Design a flat link for a child's construction set. One end turns on a hammered peg; the other is bolted at an adjustable distance.

From the peg's axis:
- The peg's springy shank is up to 16.9 mm across, and its cap is 27 mm. The cap should not overhang the link's sides.
- The bolt is 12 mm with a 22 mm head. It must fit anywhere from 37.5 to 75 mm away, which are one and two steps of the bench's row of bolt holes. The peg seats lie off that row; on it, a second such bolt takes the peg's place in the link.
- Gears in the same layer are 5 mm thick, and the link must lie level with them.

A tightened bolt squeezes it with about 200 N, and friction has to hold the angle. It will be dropped, chewed and left in damp rooms. Three go in each set: 60,000 a year.

A thin link that gets dropped should not split along its grain, so I use 5 mm plywood, which matches the layer. The outline is a round-ended bar, 30 mm wide and 105 long, and the 27 mm cap sits inside that width.

The peg eye is 17 mm and leaves 6.5 mm of wood around it. Where a bolt takes the peg's place, its head, when centred, bears 2.5 mm all round the eye. The bolt gets a 13 mm slot whose end centres lie at 37.5 and 75 mm, so both grid holes are reached with a millimetre of play. The 22 mm head bears 4.5 mm on each side of the slot, enough to squeeze without dropping in. Beside the slot 8.5 mm remains, and between eye and slot 22.5.

At 60,000 a year the strips are nested on whole sheets and routed, openings first, while the sheet still holds them. Tumbling takes off the sharp edges, and paint seals the plies.

The model, in OpenSCAD:

```openscad
// Green strip.

$fn = 96;

GRID = 37.5;
PLY = 5;
STRIP_W = 30;
BOLT_EYE = 13;
PEG_EYE = 17;
length = 2 * GRID;
eyes = [[0, PEG_EYE]];
slots = [[GRID, 2 * GRID]];

// Slot outline of width d, its end arcs centred at x = start and x = end
module slot(start, end, d) {
    hull()
        for (x = [start, end])
            translate([x, 0])
                circle(d = d);
}

linear_extrude(PLY)
    difference() {
        slot(0, length, STRIP_W);
        for (eye = eyes)
            translate([eye[0], 0])
                circle(d = eye[1]);
        for (s = slots)
            slot(s[0], s[1], BOLT_EYE);
    }
```
